The job: a flat, porous bed for a 47 mm membrane, 0.1 thick, in a 20 bar filter holder.

Heights are from the housing's seat, a flat ledge inside a 47.5 bore. Inside 43 diameter the ledge gives way to a loose grid, flush with it, whose slots are 2.5 wide and reach out to 40.7. Above, an O-ring of 3 mm cord presses on the membrane along a 45.2 circle. The shoulder behind the O-ring stands at 2.9, and the ring must be squeezed by 15 to 25%.

We want at least 11.5 cm² of working area. Users lift the wet membrane out with blunt forceps, and it must not stick after steaming at 134 °C. The bed itself tips out for washing. Quantity is 2,000 a year, without dedicated tooling.

The O-ring's squeeze leaves 0.25 to 0.55 mm for this piece. I take 0.4 mm 316 sheet, which gives 20%.

Holes are 0.8, two sheet thicknesses, so a standard round punch on a turret press can make all of the roughly 850. At 1.3 pitch the webs are 0.5 and the field is a third open. The field is 40.7 across, 13.0 cm², and the rim outside it stays solid under the seal.

Over a 2.5 slot at 20 bar the solid sheet would see 2 × 2.5² / (2 × 0.4²) = 39 MPa. The webs are 0.5 out of every 1.3, so they see about 100 MPa, half of yield.

The disc is 47.2 across with two flats at 46. There the membrane overhangs by 0.5, outside the O-ring's contact line, and forceps can get under it. Electropolishing removes the burrs, as so thin a disc would suffer in a tumbler, and a PTFE coat stops the sticking.

The part in FreeCAD (millimetres):

```python
"""Support screen."""

from math import radians, sin, sqrt

import FreeCAD as App
import Part
from FreeCAD import Vector

OPEN_D = 40.7  # 13 cm2 of filter area
SUPPORT_D, SUPPORT_T, SUPPORT_HOLE, SUPPORT_PITCH = 47.2, 0.4, 0.8, 1.3  # a third open; holes punched, not etched
SUPPORT_FLATS = 46  # the membrane's edge overhangs them for the forceps, outside the O-ring's line of contact


def hole_rows(field, hole, pitch):
    """Rows (first x, y, count) of staggered holes that fill a round field."""
    reach, rise, rows = (field - hole) / 2, pitch * sin(radians(60)), []
    for row in range(-int(reach / rise), int(reach / rise) + 1):
        half = sqrt(reach**2 - (row * rise) ** 2) / pitch
        count = 2 * int(half + 0.5) if row % 2 else 2 * int(half) + 1
        rows.append((-(count - 1) * pitch / 2, row * rise, count))
    return rows


def perforated(blank, field, hole, pitch):
    holes = [
        Part.Wire(Part.makeCircle(hole / 2, Vector(x + k * pitch, y, 0)))
        for x, y, count in hole_rows(field, hole, pitch)
        for k in range(count)
    ]
    return Part.makeFace([blank] + holes, "Part::FaceMakerBullseye")


r, y = SUPPORT_D / 2, SUPPORT_FLATS / 2
x = sqrt(r**2 - y**2)
blank = Part.Wire([
    Part.Arc(Vector(x, -y, 0), Vector(r, 0, 0), Vector(x, y, 0)).toShape(),
    Part.makeLine(Vector(x, y, 0), Vector(-x, y, 0)),
    Part.Arc(Vector(-x, y, 0), Vector(-r, 0, 0), Vector(-x, -y, 0)).toShape(),
    Part.makeLine(Vector(-x, -y, 0), Vector(x, -y, 0)),
])
screen = perforated(blank, OPEN_D, SUPPORT_HOLE, SUPPORT_PITCH).extrude(Vector(0, 0, SUPPORT_T))

result = screen
Part.show(result)
```
